- Holds the head frame of a stereotaxic instrument at a fixed height over its base plate. Three stand under each frame.
- Datum: the base plate's top face. The frame's underside must lie 30 mm above it, and all three must agree.
- Below: a flat plate with a 6.6 mm hole.
- Above: a round seat in the frame, 10 mm across and 2.3 deep, with an M6 thread beyond it. This seat centres the frame on the spacer. Over the plate, only the screws in their 6.6 mm holes place the frame, to 0.3 mm each way.
- An M6 screw comes up from below and pulls plate and frame together; allow 5 kN.
- The frame's legs are 23 mm wide, and nothing should show beyond them.
- Alcohol wipes and saline drips.
- 600 a year.

The height matters most, since it sets the ear bars' height, so this is a plain turned sleeve with two square end faces 30 mm apart. It is turned from 6061 bar and faced to length in a second set-up. Then it is anodised, since saline pits the bare alloy; a film of 10 µm adds about 0.01 mm to the height, alike on all three.

The outside is 15 mm, well inside the 23 mm leg. A 6.6 mm bore lets the M6 screw through. On top a spigot of 9.94 mm, 2 high, enters the frame's 10 mm seat with 0.06 of play and stays 0.3 off its floor, so the load goes through the shoulder.

That shoulder is the smallest bearing face. Allowing for a small chamfer at the seat's mouth, it is about 88 mm², and 5 kN press it with 57 MPa, far below the alloy's yield. Chamfers of 0.3 round the foot and on the spigot keep burrs off those edges and help the spigot in. The shoulder's rim and the bore's mouth at the foot are drawn sharp: both must be deburred before anodising, as a burr there would lift the frame.

The model, in CadQuery:

```python
"""Frame spacer."""

import cadquery as cq

CLEAR = {1.6: 1.8, 2: 2.2, 2.5: 2.7, 3: 3.4, 4: 4.5, 5: 5.5, 6: 6.6}  # ISO 273
SLIP = 0.06
LEAD_IN = 0.3
SPACER_D = 15
SPACER_H = 30
SPACER_SPIGOT_D = 10
SPACER_SPIGOT_H = 2

spigot, top = SPACER_SPIGOT_D - SLIP, SPACER_H + SPACER_SPIGOT_H

result = (
    cq.Workplane("XY")
    .circle(SPACER_D / 2)
    .extrude(SPACER_H)
    .faces("<Z")
    .edges()
    .chamfer(0.3)
    .faces(">Z")
    .workplane()
    .circle(spigot / 2)
    .extrude(SPACER_SPIGOT_H)
    .faces(">Z")
    .edges()
    .chamfer(LEAD_IN)
    .faces(">Z")
    .workplane()
    .circle(CLEAR[6] / 2)
    .cutBlind(-top)
)
```
